A bundle of eight 1.6 mm wires leaves the sealed housing of a garden robot through its wall. We need the piece that guides it out, turns it along the wall and keeps rain out.

Datum is the middle of the opening, on the wall's outer face. The opening is 17 x 14 mm with 4 mm corners, in a wall 4.2 mm thick. Outside, the bundle wears a sleeve of 7.1 mm and must run toward the housing's foot, square to the opening's long side. Its bend needs a 7.5 mm radius. A spring post stands 23.5 mm to one side, 17.2 mm across at its root.

The piece is fitted from outside with the wires already through it. Soft potting is then poured in, and must be held until it sets. The cable gets tugged in service. 25,000 a year.

It has to go through the opening and then stay there, so it must be soft: moulded TPE, buttoned in like a grommet.

The neck is 0.3 mm larger than the opening on each side and 0.3 mm shorter than the wall, so it seals round its edge and pulls the hood against the face. Behind the wall a lip stands out 2.5 mm and tapers at 45°, which lets it fold in but not slip back.

The hood stands 16 mm off the wall, which gives the bundle room to turn with its middle 7.5 mm out. At its widest, with its corners rounded, it is 22.5 mm, 11.3 to each side, and the post's root begins at 14.9.

A 13.5 x 10.5 mm pocket runs through the neck into the hood and takes the potting. The outlet below is 6.8 mm for the 7.1 mm sleeve, so it grips the sleeve and holds the potting in while it sets. The pocket's other end is open to the inside of the housing, so the housing must lie with this wall down, the hood lowest, until the potting has set.

The model, in build123d:

```python
"""Exit boot. A hood that buttons into the front wall; its origin is the window's middle."""

import math
from build123d import *

HANGING = (Align.CENTER, Align.CENTER, Align.MAX)
WALL = 2.6
CORE_DRAFT = 0.55
BACKING = 4.4
WINDOW_X = 20
WINDOW = (17, 14, 4)  # wide, high, radius


def slope(degrees):
    return math.tan(math.radians(degrees))


BOOT = [(-8, -16.5, 4.2), (8, -16.5, 4.2), (12, 10, 4.5), (-12, 10, 4.5)]  # x, z from the window's middle
BOOT_DEEP, BOOT_SHOULDER, BOOT_BROW, BOOT_R, BOOT_DRAFT = 16, 9, 1, 3, 2
BOOT_LIP, BOOT_LIP_THICK, BOOT_POCKET, BOOT_SQUEEZE = 2.5, 2, (13.5, 10.5, 2.5), 0.15
BOOT_DIMPLE, BOOT_DIMPLE_AT = (3, 0.6), (-10, -11.5, 1)  # in its left cheek
NECK_SQUEEZE = 0.3  # of the boot's neck in the window, and of its lip on the wall
DROP_Y = -7.5
SLEEVE_D = 7.1


def moved_in(corners, inset):
    """The corners (u, v, radius) of an anticlockwise outline, with every edge moved in by inset."""
    points = [Vector(u, v) for u, v, _ in corners]
    moved = []
    for k, here in enumerate(points):
        a, b = (here - points[k - 1]).normalized(), (points[(k + 1) % len(points)] - here).normalized()
        spot = here + Vector(0, 0, 1).cross(a + b) * (inset / (1 + a.dot(b)))
        radius = corners[k][2] and max(corners[k][2] - math.copysign(1, a.cross(b).Z) * inset, 0)
        moved.append((spot.X, spot.Y, radius))
    return moved


def outline(plane, corners, inset=0):
    """A sketch on plane: the outline through corners, moved in by inset, with its corner radii."""
    corners = moved_in(corners, inset)
    with BuildSketch() as sketch:
        Polygon(*[c[:2] for c in corners], align=None)
        for u, v, radius in corners:
            if radius:
                fillet(sketch.vertices().sort_by_distance((u, v, 0))[0], radius)
    return plane * sketch.sketch.face()


def oblong(wide, high, radius):
    return [(u * wide / 2, v * high / 2, radius) for u, v in ((-1, -1), (1, -1), (1, 1), (-1, 1))]


def drafted(plane, corners, depth, angle, inset=0):
    """An outline on plane, extruded by depth and narrowing by the draft angle."""
    with BuildPart() as prism:
        extrude(outline(Plane.XY, corners, inset), depth, dir=(0, 0, 1))
        draft(prism.faces().filter_by(Plane.XY, reverse=True), Plane.XY, angle if depth > 0 else -angle)
    return plane * prism.part


WINDOW_WALL = BACKING - WINDOW_X * slope(CORE_DRAFT)


def dish(plane, d, deep):
    """The ball that leaves a round hollow, d across, in a face on plane."""
    radius = (d * d / 4 + deep * deep) / (2 * deep)
    with BuildPart() as ball:
        Sphere(radius)
    return plane * Pos(0, 0, radius - deep) * Rot(90, 0, 0) * ball.part


def exit_boot_cores():
    """The pocket from the back and the bore from below, in which the bundle turns down."""
    with BuildPart() as pocket:
        extrude(outline(Plane.XZ.offset(-DROP_Y + SLEEVE_D / 2), oblong(*BOOT_POCKET)), BOOT_DEEP + 2 * WALL, dir=(0, 1, 0))
    with BuildPart() as outlet:
        with Locations((0, DROP_Y, 0)):
            Cylinder(SLEEVE_D / 2 - BOOT_SQUEEZE, 2 * BOOT_DEEP, align=HANGING)
    return pocket.part, outlet.part


with BuildPart() as shoulder:
    add(drafted(Plane.XZ, BOOT, BOOT_SHOULDER, BOOT_DRAFT))
    fillet(shoulder.edges().group_by(Axis.Y)[0], BOOT_R)
with BuildPart() as boot:
    add(drafted(Plane.XZ, [(x, z - 2 * BOOT_BROW * (z > 0), r) for x, z, r in BOOT], BOOT_DEEP, BOOT_DRAFT, BOOT_SQUEEZE))
    fillet(boot.edges().group_by(Axis.Y)[0], BOOT_R)
    add(shoulder.part)
    extrude(outline(Plane.XZ, oblong(*WINDOW), -NECK_SQUEEZE), WINDOW_WALL - NECK_SQUEEZE, dir=(0, 1, 0))
    add(drafted(Plane.XZ.offset(NECK_SQUEEZE - WINDOW_WALL), oblong(*WINDOW), -BOOT_LIP_THICK, 45, -BOOT_LIP))
    add(dish(Plane(BOOT_DIMPLE_AT, z_dir=(-1, 0, 0)), *BOOT_DIMPLE), mode=Mode.SUBTRACT)
    add(exit_boot_cores(), mode=Mode.SUBTRACT)

result = boot.part
```
